- Lower half of a toy's gearbox, and the frame that joins drive and side panels into one unit. 100,000 a year; paw loads of 10 N.
- Datum: crankshaft axis; gearbox middle z = 0; x square to the right panel, y along it to the back.
- Crankshaft journal 7.85, shoulder at z = -7.25.
- Gear pins 2 x 14 at (18.7, 3.3), (21.2, -10.9), (33, -19.2); gear undersides at z = -6, -3, 0. Wheel radii 11.2; 15.7 on the crankshaft.
- Lid: joint at z = 2, three 2.2 mm screws.
- Housing posts: tops at z = -9, sockets 6 x 1.5, at (43.5, -28.5) and (-1, -28.5), 2.9 mm screws from below. A third post, 10.4 across, passes at (43.7, 27.5), with support at z = 0.
- Panel shelves: 2 mm screws at (47.7, -42.5) from below and (-1.5, -63.9) from above; shelf faces at z = -2 and 2. The panels form a wedge of 47°; their backs lie 7 mm beyond these screws.
- Microswitch underneath: two 2.35 holes 9.5 apart, centred at (15.7, -19.8), turned 23.5°. A cam on the crankshaft works it: lobe 10.2 from the axis, z = -10.2 to -12.7.
- Leads of motor and microswitches: six wires of 1 mm, to be tied to this part.

Gear centres decide whether the train runs, so one half should hold all the gear pins. The three pins are pressed 3.2 mm deep into this case. The holes are six-sided, 1.95 mm across the flats, and crush on the pin, so moulding tolerance does not loosen them. Each boss ends 0.15 mm under its gear.

The case is a moulded ABS tray with 2.2 mm walls and a 1.6 mm floor. A lip 1.2 mm high at the joint centres the lid.

Two 5.8 mm spigots drop into the post sockets. An ear, 15 mm across and 2 mm thick with a 10.7 mm hole, slips over the third post and rests on its support.

A yoke with two legs reaches the panels. It is 9 mm wide and 4 mm high, hollow underneath with 1.4 mm ribs, and a web ties it to the front wall. A short stub on it takes a cable tie.

Two pegs place the microswitch, a screw boss holds it, and a third peg guards its lever.

CAD program (FreeCAD, mm):

```python
"""Gearbox case."""

import FreeCAD as App
import Part
from FreeCAD import Vector
from math import cos, radians, sin, tan

HALF = 23.5  # half the angle between the side panels, whose faces meet at the tip of a wedge
DRAFT = 0.5
LIP_T = 1
SIN, COS = sin(radians(HALF)), cos(radians(HALF))
REAR_POST = (158, 13)
SPIGOT_D, SPIGOT_H = 5.8, 1.5
BIG_PILOT = 2.3
SMALL_PILOT = 1.75
WASHER_PILOT = 1.6
SMALL_BOSS = 5
WASHER_BOSS = 4.4
PIN_D = 2
PIN_L = 14
PIN_GRIP = 1.95
PANEL_T = 2
HOLE_ALONG = 130.5
SHELF_ALONG = 88
SHELF_SCREW = 7
CAM_L = 20.4
CAM_GIVE = 0.2  # the cam presses the switch's lever this much further, for the play in the crankshaft's bearings and in the cam's square seat
CRANK_Y = HOLE_ALONG / COS
MODULE = 0.6
MESH_EASE = 0.05
PINION_Z, WHEEL_Z, OUTPUT_Z = 12, 36, 51  # 115 to 1 in four stages
WHEEL_T, LEVEL, PINION_L, FIRST_LEVEL, GEAR_PLAY = 2.5, 3, 4.4, 6.9, 0.15
PIN_BOSS = 4.4
PIN_DEEP = 3.2
HEADINGS = (10, -80, -35, 70)  # from each axis to the next, crankshaft first
JOURNAL_D = 8
BOX_H, BOX_FLOOR, BOX_WALL, BOX_SPLIT, BOX_LIP = 9, 1.6, 2.2, 2, 1.2  # BOX_H: half the height
BOX_CORNERS = [(-18.5, 18.5, 17.5), (52.5, 18.5, 8), (52.5, -35.5, 6), (-11, -35.5, 6), (-18.5, -18, 15)]  # x, y, radius
BOX_POSTS = [(43.5, -28.5), (-1, -28.5)]
LID_SCREWS, LID_WELL = [(33, 12), (20.5, -29), (-10, -17)], 2
RING_D, RING_HOLE, RING_T = 15, 10.7, 2  # ear round the rear post
YOKE_W, YOKE_T, YOKE_RIB, YOKE_WEB = 9, 2, 1.4, (10, 42)  # carries both side panels; its web joins the front wall between these x
STUB_W, STUB_L, STUB_HEAD = 5, 15, (9, 2)  # on the yoke, for the tie that holds the leads
BOX_IN = BOX_H - BOX_FLOOR
SWITCH_T = 6.4
SWITCH_BELOW = 2.9
SWITCH_PITCH = 9.5
HINGE = (-8.6, 7.6)
LEVER_LIFT = 12.5
LEGS_X = (-8, 0.8, 8)
TRIPS, BOTTOMS = 14.8, 14  # heights of the roller's top
CAM_FROM_SWITCH = (6.5, (TRIPS + BOTTOMS) / 2 + CAM_L / 2 - CAM_GIVE)
SWITCH_PEG, PEG_H = 2.25, 4  # two pegs place it; their diameter at the tip
CLAMP_AT = (sum(LEGS_X[:2]) / 2, -SWITCH_BELOW - WASHER_BOSS / 2 - 0.2)  # a screw's washer holds it down
STOP_PEG_AT = (9, 1.9)  # along and off the lever: guards it, and stands clear of it at rest
TURN = App.Placement(Vector(0, 0, 0), App.Rotation(Vector(0, 0, 1), HALF))
IN_BOX = TURN * App.Placement(Vector(0, -CRANK_Y, 0), App.Rotation())  # from the wedge's plan to the gearbox's
OVER = App.Placement(Vector(0, 0, 0), App.Rotation(Vector(0, 1, 0), 180))  # turns the upper half of the drive into the lower
SWITCH = App.Placement(Vector(-CAM_FROM_SWITCH[0], -CAM_FROM_SWITCH[1], BOX_H), App.Rotation())


def polar(r, angle):
    return Vector(r * cos(radians(angle)), r * sin(radians(angle)), 0)


def plan(side, along, deep):
    """x and y, from the wedge's tip, of a point behind the left (-1) or right (1) panel's face."""
    return side * (along * SIN - deep * COS), along * COS + deep * SIN


def lean(height):
    """What the draft takes from a side over that height."""
    return abs(height) * tan(radians(DRAFT))


def rod(at, d, z0, z1):
    return Part.makeCylinder(d / 2, abs(z1 - z0), at + Vector(0, 0, min(z0, z1)))


def peg(at, d, root, tip):
    """A drafted boss or core pin, d across at its tip."""
    return Part.makeCone(d / 2 + lean(tip - root), d / 2, abs(tip - root), at + Vector(0, 0, root), Vector(0, 0, tip - root))


def lead_in(at, d, z, inward, size=0.3):
    """Chamfers the mouth of a hole that runs from z toward inward (1 or -1)."""
    return Part.makeCone(d / 2 + size, d / 2 - size, 2 * size, at + Vector(0, 0, z), Vector(0, 0, inward))


def grip_hole(at, flats, z0, z1):
    """Six flats that crush on a pin, with room for the plastic in their corners."""
    corners = [at + polar(flats / 2 / cos(radians(30)), 60 * k) + Vector(0, 0, z0) for k in range(7)]
    return Part.Face(Part.makePolygon(corners)).extrude(Vector(0, 0, z1 - z0))


def drafted(outline, inset, root, tip, way=1):
    """The outline drawn from z = root up or down to z = tip, narrowing (way = 1) or widening (-1) as it goes."""
    return Part.makeLoft([outline(inset, root), outline(inset + way * lean(tip - root), tip)], True, True)


CENTRES = [MODULE * (PINION_Z + z) / 2 + MESH_EASE for z in (OUTPUT_Z, WHEEL_Z, WHEEL_Z, WHEEL_Z)]
GEAR_AXES = [sum(map(polar, CENTRES[:k], HEADINGS[:k]), Vector(0, 0, 0)) for k in (1, 2, 3)]
GEAR_TOPS = [FIRST_LEVEL - k * LEVEL for k in (2, 1, 0)]
PIN_SEATS = [top - WHEEL_T - PINION_L - GEAR_PLAY for top in GEAR_TOPS]
PIN_FEET = [min(seat - PIN_DEEP, BOX_H - 1 - PIN_L) for seat in PIN_SEATS]
STUB_Y = (SHELF_ALONG - YOKE_W / 2) / COS - STUB_L


def box_outline(inset, z):
    ends = BOX_CORNERS[1:] + BOX_CORNERS[:1]
    outward = [Vector(p[1] - q[1], q[0] - p[0], 0).normalize() for p, q in zip(BOX_CORNERS, ends)]
    arcs = []
    for (x, y, r), before, after in zip(BOX_CORNERS, outward[-1:] + outward[:-1], outward):
        centre = Vector(x, y, z) - (before + after) * (r / (1 + before.dot(after)))
        middle = (before + after).normalize()
        arcs.append(Part.Arc(*[centre + way * (r - inset) for way in (before, middle, after)]))
    edges = []
    for arc, following in zip(arcs, arcs[1:] + arcs[:1]):
        edges += [arc.toShape(), Part.LineSegment(arc.EndPoint, following.StartPoint).toShape()]
    return Part.Wire(edges)


def yoke_outline(inset, z):
    front, rear = SHELF_ALONG - YOKE_W / 2 + inset, SHELF_ALONG + YOKE_W / 2 - inset
    deep = PANEL_T + inset
    points = [plan(-1, front, deep), (0, front / COS), plan(1, front, deep), plan(1, rear, deep), (0, rear / COS), plan(-1, rear, deep)]
    return Part.makePolygon([Vector(x, y, z) for x, y in points + points[:1]])


def switch_seat():
    """From the face that a microswitch lies on: a peg for each of its holes, one that guards its lever, and a boss for its screw.

    Returns what to add and what to cut.
    """
    lever = App.Placement(Vector(*HINGE, 0), App.Rotation(Vector(0, 0, 1), LEVER_LIFT))
    bosses = []
    for at in (Vector(-SWITCH_PITCH / 2, 0, 0), Vector(SWITCH_PITCH / 2, 0, 0), lever.multVec(Vector(*STOP_PEG_AT, 0))):
        bosses.append(peg(at, SWITCH_PEG, 0, PEG_H - 0.3))
        bosses.append(Part.makeCone(SWITCH_PEG / 2, SWITCH_PEG / 2 - 0.3, 0.3, at + Vector(0, 0, PEG_H - 0.3)))
    clamp = Vector(*CLAMP_AT, 0)
    bosses.append(peg(clamp, WASHER_BOSS, 0, SWITCH_T))
    holes = [peg(clamp, WASHER_PILOT - 0.1, SWITCH_T, -0.4), lead_in(clamp, WASHER_PILOT, SWITCH_T, -1, 0.2)]
    return bosses, holes


def yoke():
    """In the wedge's plan: two hollow legs that end on the panels' backs, the left one under its shelf and the right one over it."""
    legs = drafted(yoke_outline, 0, YOKE_T, -YOKE_T).cut(drafted(yoke_outline, YOKE_RIB, -YOKE_T, 0))
    bosses = [
        Part.makeBox(STUB_W, STUB_L + 1, YOKE_T, Vector(-STUB_W / 2, STUB_Y, 0)),
        Part.makeBox(*STUB_HEAD, YOKE_T, Vector(-STUB_HEAD[0] / 2, STUB_Y, 0)),
    ]
    holes = []
    for side, way in ((-1, 1), (1, -1)):
        at = Vector(*plan(side, SHELF_ALONG, PANEL_T + SHELF_SCREW), 0)
        bosses.append(peg(at, WASHER_BOSS, 0, -YOKE_T))
        holes.append(peg(at, WASHER_PILOT - 0.05, way * YOKE_T, -way * YOKE_T))
        holes.append(lead_in(at, WASHER_PILOT, way * YOKE_T, -way, 0.2))
    return legs.fuse(bosses).cut(holes).removeSplitter()


# a tray from the split to its outer face
tray = drafted(box_outline, 0, BOX_SPLIT, -BOX_H).cut(drafted(box_outline, BOX_WALL, BOX_SPLIT, -BOX_IN))

# lip
lip = drafted(box_outline, BOX_WALL - LIP_T, BOX_SPLIT, BOX_SPLIT + BOX_LIP)
lip = lip.cut(drafted(box_outline, BOX_WALL, BOX_SPLIT, BOX_SPLIT + BOX_LIP, -1))

ring = Vector(HOLE_ALONG * SIN / COS - REAR_POST[1], REAR_POST[0] - HOLE_ALONG, 0)
ear = rod(ring, RING_D, BOX_SPLIT - RING_T, BOX_SPLIT)
ear = ear.fuse(Part.makeBox(RING_D, RING_D, RING_T, ring + Vector(-RING_D / 2, -RING_D, BOX_SPLIT - RING_T)))
ear = ear.cut(Part.Face(box_outline(1, BOX_SPLIT - RING_T)).extrude(Vector(0, 0, RING_T)))
ear = ear.cut(rod(ring, RING_HOLE, BOX_SPLIT - RING_T, BOX_SPLIT))

web = Part.makeBox(
    YOKE_WEB[1] - YOKE_WEB[0], YOKE_W / 2, YOKE_T,
    Vector(YOKE_WEB[0], BOX_CORNERS[2][1] + BOX_WALL / 2 - YOKE_W / 2, 0),
)

added = [lip, ear, web, yoke().transformed(IN_BOX.toMatrix())]
removed = []
for at, seat, foot in zip(GEAR_AXES, PIN_SEATS, PIN_FEET):
    added.append(peg(at, PIN_BOSS, -BOX_IN - 0.2, seat))
    added.append(rod(at, PIN_BOSS - 0.2, foot - 1.2, -BOX_IN))
    removed.append(grip_hole(at, PIN_GRIP, foot, foot + PIN_DEEP))
    removed.append(lead_in(at, PIN_D, foot + PIN_DEEP, -1, 0.2))
    removed.append(peg(at, PIN_D + 0.4, seat + 1, foot + PIN_DEEP))
for x, y in LID_SCREWS:
    at = Vector(x, y, 0)
    added.append(peg(at, SMALL_BOSS - 0.4, -BOX_IN, BOX_IN - LID_WELL))
    removed.append(peg(at, SMALL_PILOT - 0.15, BOX_IN - LID_WELL, -BOX_IN + 0.2))
    removed.append(lead_in(at, SMALL_PILOT, BOX_IN - LID_WELL, -1))
for x, y in BOX_POSTS:
    at = Vector(x, y, 0)
    added.append(rod(at, SPIGOT_D, -BOX_H - SPIGOT_H, -BOX_H))
    added.append(peg(at, SPIGOT_D - 0.2, -BOX_IN, 0))
    removed.append(peg(at, BIG_PILOT - 0.1, -BOX_H - SPIGOT_H, 0))
    removed.append(lead_in(at, BIG_PILOT, -BOX_H - SPIGOT_H, 1))
crank = Vector(0, 0, 0)
added.append(rod(crank, JOURNAL_D + 3, -BOX_H - 1, -BOX_H))
removed.append(rod(crank, JOURNAL_D, -BOX_H - 1, -BOX_IN))
removed.append(lead_in(crank, JOURNAL_D, -BOX_IN, -1, 0.2))
under = (TURN * OVER * SWITCH).toMatrix()
bosses, holes = switch_seat()
added += [boss.transformed(under) for boss in bosses]
removed += [hole.transformed(under) for hole in holes]

case = tray.fuse(added).removeSplitter()
for tool in removed:
    case = case.cut(tool)

result = case.removeSplitter()
Part.show(result)
```
